Change gears slip onto the input shaft of a dividing head and are clamped endwise. This is the last piece of the stack, between the gear and the end washer.

The shaft is 21.98 mm in diameter. The gear's outer face lies 7.5 mm short of the shaft's end. A 6 mm key, 2.5 mm proud of the shaft, runs on 2 mm past that face. The washer is 42 mm in diameter and is pulled up by an M8 screw in the shaft's end; allow 10 kN. The gear must be gripped firmly, with no end play, and the key carries the torque.

Users take this piece off at every gear change, with oily hands and chips about. 400 a year.

The washer must press on the stack and never on the shaft. So the collar is 8 mm long and stands 0.5 mm past the shaft's end.

It is a plain turned ring. With only end pressure to carry, free-cutting steel is enough, and it machines fast. Blackening gives some protection from coolant.

The bore is 22 mm, to slide off by hand. The key reaches 2 mm into it, so a keyway runs right through; without that the collar would sit on the key's end and leave the gear loose. The keyway is 6.05 mm wide, within the sliding width D10 (6.03 to 6.08 mm). A bare 6 mm would leave no play on the 6 mm key, and the collar could jam there. The outside is 34 mm. That keeps 2.9 mm of wall at the keyway's corners, and an end face of about 460 mm² inside the chamfer, so 10 kN presses with some 22 MPa. Outer edges have 0.5 mm chamfers for handling.

The model, in build123d:

```python
"""Outer collar, in its place along the shaft: z points outward, the gear's outer face is at 314 and the shaft's end at 321.5."""

from build123d import *

CUT = Mode.SUBTRACT
KEYS = {5: (5, 3, 2.3), 6: (6, 3.5, 2.8), 8: (7, 4, 3.3)}  # DIN 6885, by width: height, depth in shaft, depth in hub


class Key:
    """A parallel key on the +x side of its shaft, its middle at z."""
    def __init__(self, shaft, width, length, z):
        self.shaft, self.width, self.length, self.z = shaft, width, length, z

    @property
    def seat(self):
        return Plane((self.shaft / 2 - KEYS[self.width][1], 0, self.z), (0, 0, 1), (1, 0, 0)).location


def steps(z, *lengths, edge=0.5, bore=False):
    """A turned outline (diameter, z) from lengths (diameter, up to z, [chamfer]); free corners are chamfered."""
    way, points = -1 if bore else 1, []
    sizes = [None, *(length[0] for length in lengths), None]
    for before, (d, end, *own), after in zip(sizes, lengths, sizes[2:]):
        most = own[0] if own else edge
        a, b = (most if other is None else max(min(most, way * (d - other) / 2), 0) for other in (before, after))
        points += [(d - 2 * way * a, z), (d, z + a), (d, end - b), (d - 2 * way * b, end)]
        z = end
    return list(dict.fromkeys((round(d, 4), round(z, 4)) for d, z in points))


INPUT_END = 322
CHANGE_KEY = Key(22, 6, 32, 300)
KEYWAY_PLAY = 0.05  # keyway D10, 6.03 to 6.08 wide, to slide over the key by hand
CHANGE_GEAR = (290, 314)  # the gear's inner and outer faces, along z
OUTER_COLLAR = steps(CHANGE_GEAR[1], (34, INPUT_END))


def turned(outside, inside=None, mode=Mode.ADD):
    """Revolves outlines (diameter, z, [radius of the arc that leads there]) about z."""
    inside = inside or [(0, outside[0][1]), (0, outside[-1][1])]
    points = [*outside, *inside[::-1], outside[0]]
    with BuildSketch(Plane.XZ, mode=Mode.PRIVATE) as section:
        with BuildLine():
            for (d0, z0, *_), (d1, z1, *arc) in zip(points, points[1:]):
                if (d0, z0) != (d1, z1):
                    (RadiusArc if arc else Line)((d0 / 2, z0), (d1 / 2, z1), *arc)
        make_face()
    revolve(section.sketch.faces(), Axis.Z, mode=mode)


def keyway(key):
    Box(key.shaft / 2 + KEYS[key.width][2], key.width + KEYWAY_PLAY, 1000, align=(Align.MIN, Align.CENTER, Align.CENTER), mode=CUT)


outline = OUTER_COLLAR

with BuildPart() as collar:
    turned(outline, [(CHANGE_KEY.shaft, outline[0][1]), (CHANGE_KEY.shaft, outline[-1][1])])
    keyway(CHANGE_KEY)

result = collar.part
```
